In a vacuum pump, this part passes heat from a radiation shield to a refrigerator's helium, at about 77 K.

- Datum: the face that the shield sits on, over indium foil. The shield has six 3.4 mm holes on a 66 mm circle and brings up to 14.5 W.
- The first cylinder, 51.94 mm outside with a 0.97 mm steel wall, ends 8 mm behind the datum.
- Inside it, a displacer blows cold gas out of ports whose centres move between 34 and 59.4 mm behind the datum.
- The second cylinder, 23.94 mm outside, leads forward on the same axis from that 8 mm level. Both cylinders are brazed in.
- Two thin sensor wires cross the shield's seat 31 mm from the axis, midway between two screws, and mustn't be pinched.
- Helium at 20 bar, and up to 24 bar before its relief valve opens: factor of 2 on yield at 24 bar; vacuum outside, so no trapped gas.
- 600 a year.

Heat has to spread from six screws to a ring of moving gas with little loss, so this is oxygen-free copper, turned from bar.

A 58 mm sleeve runs back over the first cylinder to 60 mm behind the shield's face, just past the ports' furthest centres. Cold gas therefore sweeps a wall backed by copper. The steel between costs only about 14.5 W × 0.00097 m / (8 W/m K × 0.0082 m²) = 0.2 K.

The flange is 74 mm across. That puts the M3 threads midway between sleeve and rim, with 2.5 mm of metal on each side. They are tapped right through, so they trap no gas. A 4 mm slot in the rim, 7 mm deep, takes the wires below the shield's seat.

The 8 mm floor gives the second cylinder its braze lap: 2.4 × 452 mm² = 1085 N on 603 mm² is 1.8 MPa. Brazing softens the copper, so the floor's factor of 2 is to be tested at proof pressure.

CAD program (CadQuery, mm):

```python
"""First station."""

import cadquery as cq

TUBE1 = 52
STATION1_D = 74
STATION1_T = 8
SLEEVE1_D = 58
SLEEVE1_L = 60
STATION1_PCD = 66
TUBE2 = 24
WIRE_SLOT = 4
WIRE_R = 32

station = (
    cq.Workplane("XY")
    .circle(STATION1_D / 2)
    .circle(TUBE2 / 2)
    .polarArray(STATION1_PCD / 2, 30, 360, 6)
    .circle(3 / 2)
    .extrude(STATION1_T)
)

sleeve = (
    cq.Workplane("XY", origin=(0, 0, STATION1_T))
    .circle(SLEEVE1_D / 2)
    .circle(TUBE1 / 2)
    .extrude(SLEEVE1_L - STATION1_T)
)

# the diode's leads lie here, under the shield
wire_slot = (
    cq.Workplane("XY")
    .center(STATION1_D / 2, 0)
    .slot2D(STATION1_D - 2 * WIRE_R + WIRE_SLOT, WIRE_SLOT)
    .extrude(STATION1_T)
)

result = station.union(sleeve).cut(wire_slot)
```
